- Tube round the propeller of a pool robot, leading 18 m³/h to the outlet.
- Datum: a point on the jet's axis; distances run along the jet, mm.
- Propeller: 68 across, blades centred at 165.5, on an 8 mm shaft. It needs a small, even tip gap and goes in from the outlet side.
- Pump housing: round nose, 20.9 across, ending at 142, with two bosses for 2.9 screws, 16.5 each side of the axis.
- Water arrives from all round the nose.
- Outlet: the tube ends at 230, the shells round it at 233. Below is a half-round of radius 45.1, which stops about 13 short of the axis. Above is an arch that stands 45.3 over the axis and opens downward, 48 to each side at the axis and 48.8 at its foot. The gap round the tube must be closed.
- A grille is screwed on at 230, with 2.9 screws 41 each side.
- Pool water, little sun; 30,000 a year.

An even tip gap means centring on the pump, not on the shell. A short sleeve fits over the pump's nose with 0.1 mm of play, and two screws hold it there. The bore is 70 mm at the propeller, which leaves about 1 mm round the blades. It widens by 0.6° a side towards the outlet, so the core draws out and the propeller goes in the same way.

Three struts, up to 3 mm thick, join the hub to the tube. The rest of the space between them is open, so water enters from all round over a flared mouth.

At the outlet a 3 mm flange fills the opening between the lower half-round and the upper arch, and two bosses behind it take the grille's screws. ABS moulds accurately, and the part lies out of the sun. The tube's wall is 2.5 mm.

The part in CadQuery (millimetres):

```python
"""Flow guide. Origin at the datum on the jet's axis; z runs along the jet, and y points down. Its flange fills the outlet between the upper arch and the lower half-round."""

import math
import cadquery as cq

WALL = 3.0
DRAFT, LEAST_DRAFT = 1.0, 0.6
JOINT_GAP = 0.2
GATE_FLAT = 0.5
SMALL_PILOT = 2.3
SMALL_CLEAR = 3.7
SMALL_BOSS = 6.4
MOTOR_Z = 75
TAIL_Z = 160
PUMP_SLOPE = 25
GUIDE_HUB_R, NOSE_D, NOSE_END, GUIDE_SCREW_R, GUIDE_HUB_T = 20, 21, 142, 16.5, 2.5
GUIDE_FROM = 156
GUIDE_TO = 230
GUIDE_R = 35
OUTLET_R = 45
GRILLE_SCREW = 41


def tan(degrees):
    return math.tan(math.radians(degrees))


def turned(profile, at=(0, 0, 0)):
    """A profile (r, z) revolved about z."""
    return cq.Workplane("XZ", origin=at).polyline(profile).close().revolve(360, (0, 0, 0), (0, 1, 0))


def pilot(at, length, d):
    """The hole for a thread-forming screw, down from its mouth, with a lead-in."""
    r = d / 2 + 0.02
    return turned([(0, 0), (r + 0.4, 0), (r, -0.6), (r - length * tan(LEAST_DRAFT), -length), (0, -length)], at)


GUIDE_SCREWS = [(s * GUIDE_SCREW_R, 0) for s in (1, -1)]


def cowl_arch(r, z, grow):
    """The cowl's arch at height z, moved outward by grow."""
    wire = cq.Wire.makePolygon([(-r - 7, 70, z), (-r, -r, z), (r, -r, z), (r + 7, 70, z)], close=True)
    wire = wire.fillet2D(r - 0.5, [v for v in wire.Vertices() if v.Y < 0])
    return wire.offset2D(grow)[0]


GUIDE_LEAN = (GUIDE_TO - GUIDE_FROM) * tan(LEAST_DRAFT if False else DRAFT) * tan(LEAST_DRAFT) / tan(DRAFT)
HUB_TOP = NOSE_END + GUIDE_HUB_T
STRUT = [(14, NOSE_END), (GUIDE_HUB_R + 2, NOSE_END), (GUIDE_R + 1.8, GUIDE_FROM - 6), (GUIDE_R + 2, GUIDE_FROM + 2), (GUIDE_R, GUIDE_FROM + 2), (GUIDE_R - 1, GUIDE_FROM - 1),
         (GUIDE_HUB_R, HUB_TOP + 3.5), (14, HUB_TOP)]

r, end = GUIDE_R, GUIDE_TO
slope = math.radians(PUMP_SLOPE)
tray_rim = (MOTOR_Z + (end - WALL) * math.sin(slope) - TAIL_Z - JOINT_GAP) / math.cos(slope)

guide = turned([(r, GUIDE_FROM + 2), (r + 1.2, GUIDE_FROM), (r + 2.5, GUIDE_FROM), (r + 2.5 + GUIDE_LEAN, end - WALL), (OUTLET_R - 0.15, end - WALL), (OUTLET_R - 0.1, end), (r + GUIDE_LEAN, end)])

arch = cq.Solid.makeLoft(
    [cowl_arch(OUTLET_R + 0.3, end, -JOINT_GAP), cowl_arch(OUTLET_R + 0.3, end - WALL, -JOINT_GAP - WALL * tan(DRAFT))],
    True,
)
flange = (
    cq.Workplane(obj=arch)
    .intersect(cq.Workplane("XY", origin=(0, -60, end - WALL)).box(120, 60 + tray_rim, WALL, centered=(True, False, False)))
    .cut(cq.Workplane("XY", origin=(0, 0, end - WALL)).circle(r + 2).extrude(WALL))
)
guide = guide.union(flange)

hub = turned([(6.5, NOSE_END), (NOSE_D / 2, NOSE_END), (NOSE_D / 2 + 0.05, NOSE_END - 3), (12.4, NOSE_END - 3), (12.5, NOSE_END), (GUIDE_HUB_R, NOSE_END), (GUIDE_HUB_R, HUB_TOP), (6.5, HUB_TOP)])
guide = guide.union(hub)

strut = (
    cq.Workplane("XZ").polyline(STRUT).close().extrude(3, both=True)
    .intersect(
        cq.Workplane("YZ")
        .polyline([(-1.3, NOSE_END - 1), (1.3, NOSE_END - 1), (1.5, GUIDE_FROM + 3), (-1.5, GUIDE_FROM + 3)])
        .close()
        .extrude(50)
    )
)
for angle in (90, 210, 330):
    guide = guide.union(strut.rotate((0, 0, 0), (0, 0, 1), angle))

boss_r = (SMALL_BOSS + 0.6) / 2
for x in (GRILLE_SCREW, -GRILLE_SCREW):
    boss = cq.Solid.makeCone(boss_r, boss_r - 9 * tan(DRAFT), 9, cq.Vector(x, 0, end - 1), cq.Vector(0, 0, -1))
    guide = guide.union(cq.Workplane(obj=boss))

gate = (
    cq.Workplane("YZ")
    .polyline([
        (-OUTLET_R - 2, end),
        (GATE_FLAT - OUTLET_R, end),
        (GATE_FLAT - OUTLET_R + (WALL + 1) * tan(DRAFT), end - WALL - 1),
        (-OUTLET_R - 2, end - WALL - 1),
    ])
    .close()
    .extrude(12, both=True)
)
guide = guide.cut(gate)

for x in (GRILLE_SCREW, -GRILLE_SCREW):
    guide = guide.cut(pilot((x, 0, end), 8, SMALL_PILOT))
guide = guide.cut(
    cq.Workplane("XY", origin=(0, 0, NOSE_END)).pushPoints(GUIDE_SCREWS).circle(SMALL_CLEAR / 2).extrude(GUIDE_HUB_T)
)

result = guide
```
